A toothed belt turns a hollow tube in a robot's elbow, and this part is the driven pulley on that tube. Distances run along the tube from the outer face of its ball bearing.

- Tube: 44.9 mm outside, ending at 30 mm. A 4 mm key stands 1.5 mm proud from 16 to 28 mm.
- Bearing: the inner ring is 49 mm across at its face. The pulley should rest against it and must not touch the outer ring.
- Belt: HTD 5M, 10 mm wide, its middle at 22 mm.
- Driving pulley: 30 teeth, with a rim that guards the belt's edge nearest the bearing. The tube must turn at three quarters of its speed.
- Motor torque 1.27 N m, 3.8 at peak, both ways; up to 5,000 rpm.
- Dry, closed housing; 600 a year.

Three quarters of the speed from 30 teeth means 40. The part is turned from 6061-T6, light enough for quick reversals, then grooved and broached.

The toothed band is 12 mm wide, from 16 to 28 mm, so the 10 mm belt has 1 mm on each side. A single 2 mm rim stands at the outer end, since the driving pulley guards the other edge. It is a separate ring of the same alloy. A rim in one piece with the band would stand 2.2 mm above the teeth, so the grooves would end blind and their cutter would have nowhere to run out. Instead they are cut right through, over a 57 mm seat that lies 0.6 mm below their floor, and the ring is then pressed on the seat and staked. The program draws the two as one solid.

From the band a thin hub runs 16 mm back to the bearing and sets the pulley's place. It is 48 mm across, so it meets only the inner ring. Its wall is just 1.5 mm and the 1.8 mm keyway slits it, which does no harm: it is only a spacer.

The key lies wholly under the toothed band. At peak it takes 3.8 × 4/3 / 0.0225 = 225 N on the 8 × 1.5 mm between its rounded ends, about 19 MPa. An M4 set screw through the band presses on the key and holds the pulley along the tube.

The part in FreeCAD (millimetres):

```python
"""J4 pulley. z = 0 is its outer end, 30 mm from the bearing's face; z runs towards the bearing."""

import math
import FreeCAD as App
import Part
from FreeCAD import Vector

KEYS = {12: (4, 2.5, 1.8), 14: (5, 3, 2.3), 22: (6, 3.5, 2.8), 45: (4, 2.5, 1.8)}  # DIN 6885, by shaft: width, depth in the shaft, depth in the hub; the thin 45 tube takes a small key
TUBE_D = 45
BELT_PITCH = 5
PITCH_LINE = 0.57
GROOVE_W = 3.2
GROOVE_DEPTH = 2.2
J4_TEETH = 40
PULLEY_W = 12
PULLEY_RIM = 2
RIM_SEAT = 57  # lies below the grooves' floor, so their cutter runs out over it
HUB = 16
PULLEY_MID = PULLEY_RIM + PULLEY_W / 2


def chamfered(profile):
    """The corners (r, z) of a turned profile; a third number is that corner's chamfer."""
    points = []
    for before, corner, after in zip(profile[-1:] + profile[:-1], profile, profile[1:] + profile[:1]):
        here = Vector(corner[0], 0, corner[1])
        if len(corner) == 3:
            for p in (before, after):
                points.append(here + (Vector(p[0], 0, p[1]) - here).normalize() * corner[2])
        else:
            points.append(here)
    return points


def turned(profile):
    points = chamfered(profile)
    face = Part.Face(Part.makePolygon(points + points[:1]))
    return face.revolve(Vector(0, 0, 0), Vector(0, 0, 1), 360)


def pitch_r(teeth):
    return teeth * BELT_PITCH / (2 * math.pi)


def keyway(shaft, z0, z1):
    """The slot in a hub, on the +x side."""
    width, _, depth = KEYS[shaft]
    reach = shaft / 2 + depth
    return Part.makeBox(reach, width, z1 - z0, Vector(0, -width / 2, z0))


def tip_r(teeth):
    return pitch_r(teeth) - PITCH_LINE


def pulley_profile():
    tip, bore, top = tip_r(J4_TEETH), TUBE_D / 2, PULLEY_RIM + PULLEY_W
    end = [(bore + 1.5, top), (bore + 1.5, top + HUB), (bore, top + HUB, 0.4)]  # the hub is a spacer, slit by the keyway
    return [(bore, 0, 0.4), (RIM_SEAT / 2, 0), (RIM_SEAT / 2, PULLEY_RIM), (tip, PULLEY_RIM), (tip, top, 0.4)] + end


def rim_profile():
    """A ring for the seat, whose edge is staked into the chamfer of its bore. The bore's lead-in, hidden against the band, is left off."""
    seat, outside = RIM_SEAT / 2, tip_r(J4_TEETH) + 2.2
    return [(seat, 0, 0.4), (outside, 0, 0.4), (outside, PULLEY_RIM, 0.4), (seat, PULLEY_RIM)]


def set_screw():
    """The M4 set screw's hole, from the teeth into the bore."""
    tip = tip_r(J4_TEETH)
    depth = tip - TUBE_D / 2 + 1
    hole = Part.makeCylinder(4 / 2, depth)
    along_x = App.Rotation(Vector(0, 1, 0), Vector(0, 0, 1), Vector(1, 0, 0), "ZXY")
    hole.Placement = App.Placement(Vector(tip - depth, 0, PULLEY_MID), along_x)
    return hole


def grooves():
    """The slots between the teeth, the first one on the +x side."""
    r = GROOVE_W / 2
    middle = tip_r(J4_TEETH) - GROOVE_DEPTH + 3
    x0, x1 = middle - 3 + r, middle + 3 - r
    z = PULLEY_RIM - 0.5
    a, b, c, d = Vector(x0, -r, z), Vector(x1, -r, z), Vector(x1, r, z), Vector(x0, r, z)
    slot = Part.Wire([
        Part.LineSegment(a, b).toShape(),
        Part.Arc(b, Vector(x1 + r, 0, z), c).toShape(),
        Part.LineSegment(c, d).toShape(),
        Part.Arc(d, Vector(x0 - r, 0, z), a).toShape(),
    ])
    groove = Part.Face(slot).extrude(Vector(0, 0, PULLEY_W + 1))
    return [groove.rotated(Vector(0, 0, 0), Vector(0, 0, 1), i * 360 / J4_TEETH) for i in range(J4_TEETH)]


part = turned(pulley_profile())
part = part.cut(set_screw()).removeSplitter()
part = part.cut(grooves()).removeSplitter()
part = part.cut(keyway(TUBE_D, 0, PULLEY_RIM + PULLEY_W + HUB)).removeSplitter()
part = part.fuse(turned(rim_profile())).removeSplitter()  # a separate ring, pressed on once the grooves are cut; drawn as one solid with the pulley

result = part
Part.show(result)
```
